The front of a fixed motor also serves as the axle journal of a drive wheel. Distances run from its mounting face, positive toward the motor.

- Frame: flat face with a 44 mm bore right through, more than 40 mm long; five M8 bolts on a 61 mm circle; a 6 mm dowel 43 mm below the axis, in line with one bolt.
- Wheel bearings, 100 mm bore: their stack fills 0–32 mm, shimmed to stand 0.01 to 0.04 mm proud, and is clamped against this part.
- Wheel seal: 110 mm lip, at 34–46 mm.
- Motor shell: 104 mm outside, its end at 36 mm; four M5 tie rods on a 90 mm circle, at 45° to the vertical.
- Rotor: bearing 37 mm outside, at −21 to −14 mm; seal 35 mm outside, at −30 to −23 mm; windings 67 mm across, from 26 mm on.
- Loads from the wheel: 4,905 N up at 14 mm, with 2,450 N sideways at the floor, 90 mm below the axis.
- 2,000 a year.

What the wheel carries loads the bolts at the mounting face with a moment of 2,450 × 90 + 4,905 × 14 = 289 N m and, as the floor then pushes toward the motor, a pull of 2,450 N. The worst of five bolts takes about 2 × 289/(5 × 0.0305) + 2,450/5 = 4,280 N, or 4.3 kN, which 12 mm deep M8 threads in ductile iron hold easily. I cast the part in sand round a core, since it is hollow and stepped, then turn it and grind the journal and the seal's track.

An 18 mm end wall lies behind the mounting face and backs the inner wheel bearing. Further out the journal is a ring from 80 to 100 mm, so the tie rods' threads sit midway in 10 mm of iron. At 32 mm the diameter steps up to 110 mm: the step clamps the bearing stack and its outside is the seal's track. Inside that collar a 104.2 mm socket centres the shell. A 43.97 mm nose locates the part in the frame and houses the rotor's bearing and seal.

The part in OpenSCAD (millimetres):

```openscad
// Motor front housing.
//
// z runs along the axle toward the motor and y up. The mounting face lies at z = -15, so a distance from that face is z + 15.

$fn = 180;
eps = 0.01;

LEAD_IN = 0.5;
QUARTERS = [0, 90, 180, 270];
LARGE_DOWEL = [6, 16];
LARGE_DOWEL_DEPTH = 9;
WHEEL_HUB_Z = [-48, 17];
WHEEL_BEARING = [100, 125, 13];
FRONT_BEARING = [25, 37, 7];
WHEEL_SEAL = [110, 125, 12];
MOTOR_SEAL = [25, 35, 7];
WHEEL_BEARING_Z = [-15, 3];
WHEEL_SHOULDER_Z = [WHEEL_HUB_Z[1], 19];
FRONT_BEARING_Z = -36;
MOTOR_FACE_Z = WHEEL_BEARING_Z[0];
SPIGOT_D = 44;
BOLT_R = 30.5;
BOLT_ANGLES = [54:72:359];
BOLT_M = 8;
MOTOR_DOWEL_AT = [0, -43];
SHELL_D = 104;
SHELL_Z = [21, 105];
NOSE_Z = -45;
END_WALL_Z = 3;
FRONT_BORE = 80;
COLLAR_Z = 31;
BOLT_THREAD = 12;
TIE_R = 45;
TIE_ANGLE = 45;
TIE_M = 5;
TIE_THREAD = 10;

function polar(radius, angle) = radius * [cos(angle), sin(angle)];

BOLTS = [for (a = BOLT_ANGLES) polar(BOLT_R, a)];
TIE_RODS = [for (a = QUARTERS) polar(TIE_R, TIE_ANGLE + a)];
FRONT_HOUSING_PROFILE = [
    [MOTOR_SEAL[1], NOSE_Z, LEAD_IN],
    [SPIGOT_D - 0.03, NOSE_Z, 1],
    [SPIGOT_D - 0.03, MOTOR_FACE_Z],
    [WHEEL_BEARING[0] - 0.02, MOTOR_FACE_Z, 1],
    [WHEEL_BEARING[0] - 0.02, WHEEL_SHOULDER_Z[0]],
    [WHEEL_SEAL[0], WHEEL_SHOULDER_Z[0], 1],
    [WHEEL_SEAL[0], COLLAR_Z, 1.5],
    [SHELL_D + 0.2, COLLAR_Z, LEAD_IN],
    [SHELL_D + 0.2, SHELL_Z[0]],
    [FRONT_BORE, SHELL_Z[0], LEAD_IN],
    [FRONT_BORE, END_WALL_Z, 2],
    [FRONT_BEARING[1] + 1, END_WALL_Z, 1],
    [FRONT_BEARING[1] + 1, -27],
    [FRONT_BEARING[1], -28],
    [FRONT_BEARING[1], FRONT_BEARING_Z],
    [33, FRONT_BEARING_Z],
    [33, NOSE_Z + MOTOR_SEAL[2]],
    [MOTOR_SEAL[1], NOSE_Z + MOTOR_SEAL[2]]
];

// A corner (diameter, station) of a profile as a point (radius, station).
function point(corner) = [corner[0] / 2, corner[1]];

// The point at a distance from one point toward another.
function toward(from, to, distance) = from + (to - from) * distance / norm(to - from);

// The points (radius, station) of a closed profile, with its chamfers cut.
function chamfered(profile) = let (n = len(profile)) [
    for (k = [0:n - 1])
        let (corner = profile[k], p = point(corner))
        each len(corner) > 2
            ? [for (other = [profile[(k + n - 1) % n], profile[(k + 1) % n]])
                toward(p, point(other), corner[2])]
            : [p]
];

// Holes along the axle, from the open face at one station to the bottom at another.
module holes(places, d, start, end) {
    mouth = start - sign(end - start) * eps;
    for (p = places)
        translate([p[0], p[1], min(mouth, end)])
            cylinder(d = d, h = abs(end - mouth));
}

difference() {
    rotate_extrude()
        polygon(chamfered(FRONT_HOUSING_PROFILE));
    holes(BOLTS, BOLT_M, MOTOR_FACE_Z, MOTOR_FACE_Z + BOLT_THREAD);
    holes(TIE_RODS, TIE_M, SHELL_Z[0], SHELL_Z[0] - TIE_THREAD);
    holes([MOTOR_DOWEL_AT], LARGE_DOWEL[0] - 0.02, MOTOR_FACE_Z, MOTOR_FACE_Z + LARGE_DOWEL_DEPTH);
}
```
